- The ground plate of a desktop teaching kit. Everything else stands on it.
- Datum: middle of the plate, x right, y to the rear, in mm. All fixings are M3: threaded, except the cell holder, which takes screws from above.
- Deck posts: (±63.5, ±63.5). A hand may press 50 N on the deck above them.
- Display: (±37.5, −99) and (±37.5, −68).
- Controller: (−30, 38.5), (−28.8, 86.8), (22, 71.6).
- Supply boards: (−53, 14), (−18, 14), (32.5, 58), (54.5, 58).
- Cell holder, 21.4 × 79, centred on (56, 1.5), fixed at (56, −30.3) and (56, 25.3).
- Pupils want to add building bricks on the free ground between display and boards: 4.8 mm holes at 8 mm pitch.
- Desk space: 160 × 240 at most. Dry room.
- 3,000 a year.

All the interfaces are holes in one plane, so this is a flat plate: 3 mm acrylic, laser-cut in one go without a tool.

The width of 136 mm leaves 2.9 mm outside the post holes. The length is 218 mm. The corners are cut at 45° and rounded to 8 mm. That cut is tight at the two front display holes, where only 1.2 mm of plate remains. It is the plate's weak spot, and the screws there mustn't be overtightened.

Every fixing gets a 3.2 mm hole. M3 screws enter from below, except at the cell holder, where they come from above into nuts. The heads become the kit's feet, so the nuts mustn't be thicker than their 1.5 mm. Standard thin nuts (ISO 4035) are up to 1.8 mm, so thinner ones have to be found. Each deck post stands right above a head, so the 50 N squeezes the plate and doesn't bend it.

The free ground takes 14 × 7 brick holes, from the left edge to just short of the cell holder, with 3.2 mm between neighbours.

CAD program (CadQuery, mm):

```python
"""Base."""

import cadquery as cq

PLATE = 3.0  # acrylic sheet
M3_HOLE = 3.2
BASE_W, BASE_CUT, BASE_R = 136.0, 36.5, 8.0
BASE_L = 218.0  # the rear end mirrors the front
GRID = 8.0
GRID_HOLE = 4.8
GRID_REACH = 8
BASE_COLUMNS = range(-GRID_REACH, 6)  # the base's field runs from its left edge to the cell holder
BASE_ROWS = range(1 - GRID_REACH, 0)
POST_PITCH = 127.0
LCD_HOLES = (75.0, 31.0)
LCD_AT = -83.5
HOLDER_AT = (56.0, 1.5)
HOLDER_HOLES = ((0, -31.8), (0, 23.8))
UNO_AT = (-44.0, 36.0)
UNO_HOLES = ((14.0, 2.54), (15.24, 50.8), (66.04, 35.56))  # Uno pattern
POWER_AT = (-66.0, -4.0)
POWER_HOLES = ((13.0, 18.0), (48.0, 18.0))
PHONE_AT = (28.5, 46.0)
PHONE_HOLES = ((4.0, 12.0), (26.0, 12.0))


def corners(across, along, x=0.0, y=0.0):
    return [(x + i * across / 2, y + j * along / 2) for i, j in ((-1, -1), (1, -1), (1, 1), (-1, 1))]


def shifted(points, by):
    return [(x + by[0], y + by[1]) for x, y in points]


POSTS = corners(POST_PITCH, POST_PITCH)
LCD_POSTS = corners(*LCD_HOLES, y=LCD_AT)
UNO_POSTS = shifted(UNO_HOLES, UNO_AT)
SMALL_POSTS = shifted(POWER_HOLES, POWER_AT) + shifted(PHONE_HOLES, PHONE_AT)
HOLDER_SCREWS = shifted(HOLDER_HOLES, HOLDER_AT)
LONG_SCREWS = POSTS + LCD_POSTS + UNO_POSTS
BASE_HOLES = LONG_SCREWS + SMALL_POSTS + HOLDER_SCREWS
BASE_GRID = [(i * GRID, j * GRID) for j in BASE_ROWS for i in BASE_COLUMNS]

x, y = BASE_W / 2, BASE_L / 2
half = [(x - BASE_CUT, -y), (x, BASE_CUT - y), (x, y - BASE_CUT), (x - BASE_CUT, y)]
base = (
    cq.Workplane("XY")
    .polyline(half + [(-u, -v) for u, v in half])
    .close()
    .extrude(PLATE)
    .edges("|Z")
    .fillet(BASE_R)
    .faces(">Z")
    .workplane(origin=(0, 0, PLATE))
    .pushPoints(BASE_GRID)
    .hole(GRID_HOLE)
    .faces(">Z")
    .workplane(origin=(0, 0, PLATE))
    .pushPoints(BASE_HOLES)
    .hole(M3_HOLE)
)

result = base
```
